The cylinder that raises the boom of a glazing lifter is held by a 40 mm pin (39.93 mm finished) at each end, and each pin needs a boss on both sides. At the foot, the bosses stand against the outer faces of two 12 mm plates with 42 mm holes, so they alone carry the pin. At the top, they fill the room between the cylinder's 50 mm wide eye and two cheeks whose inner faces are 120 mm apart, with 1 mm left free on each side of the eye. One design has to serve all four places. The cylinder pushes with up to 102 kN, half of it to each side, and the pins do not turn. The machine works outdoors, and we need 600 bosses a year.

The top joint sets the length: (120 - 50) / 2 less 1 mm is 34 mm, and the foot can use the same. I turn the boss from S355 tube, which welds to the plates without preheating. The bore is 40.25 mm, 0.32 mm over the pin, so the pin still goes in after welding without another boring operation. At the foot each boss takes 51 kN. On the 32 mm of bore between the chamfers that is 51,000 / (32 x 40) = 40 MPa, which is low for this steel. The outside is 70 mm, which leaves a wall of about 15 mm and 220 mm of weld length round the boss. All edges have 1 mm chamfers, and those in the bore lead the pin in.

The part in CadQuery (millimetres):

```python
"""Lift boss."""

import cadquery as cq

LEAD = 1  # lead-in chamfers
LIFT_BOSS = (70, 34)

outside = LIFT_BOSS[0]
bore = 40.25
length = LIFT_BOSS[1]
lead = LEAD

result = (
    cq.Workplane("XY")
    .circle(outside / 2)
    .circle(bore / 2)
    .extrude(length)
    .edges("%CIRCLE")
    .chamfer(lead)
)
```
